- The upper half of a split clamp that joins a helicopter's undercarriage to its frame. The undercarriage must come off for repair.
- Datum: axis of the undercarriage's cross tube, 28 mm in diameter.
- The underside of a steel frame tube, 25 mm wide, lies 22 mm above that axis and crosses it at a right angle. The saddle stays on this tube for good.
- A separate lower cap is drawn up by two M6 × 40 screws from below, 21 mm to each side of the axis. Their tips reach 18 mm above the axis.
- Cap and saddle must not touch when tight.
- Load: 850 N upward when standing, about three times that in a hard landing.
- Mud and spray.
- 160 a year.

Strength hardly matters here. Even 2.5 kN on the tube's 28 × 25 mm shadow is under 4 MPa. What counts is a sound weld and a firm grip.

The saddle is S355, because it is welded to a steel frame tube. It is milled as a block 60 mm long and 25 mm wide, the width of that tube. A half-round seat of 14 mm radius takes the bow, with 8 mm of steel left above it.

The two M6 threads go right through, which makes them easy to drill and tap. At 21 mm from the axis they leave 4 mm to the seat and 6 mm to the end face. The lower face stops 0.5 mm above the axis, which leaves the gap that lets the screws clamp the tube instead of closing block on block.

The model, in CadQuery:

```python
"""Bow saddle."""

import cadquery as cq

TUBE = 25
FRAME_FOOT = 262
BOW_D = 28
BOW_Z = 240
CLAMP_BOLT = 21

hole = 6

bow = cq.Workplane("XY").circle(BOW_D / 2).extrude(TUBE / 2, both=True)

clamp = (
    cq.Workplane("XY", origin=(0, 0.5, 0))
    .box(60, FRAME_FOOT - BOW_Z - 0.5, TUBE, centered=(True, False, True))
    .edges("|Z and >Y")
    .fillet(3)
    .cut(bow)
    .faces(">Y")
    .workplane(origin=(0, 0, 0))
    .pushPoints([(-CLAMP_BOLT, 0), (CLAMP_BOLT, 0)])
    .hole(hole)
)

result = clamp
```
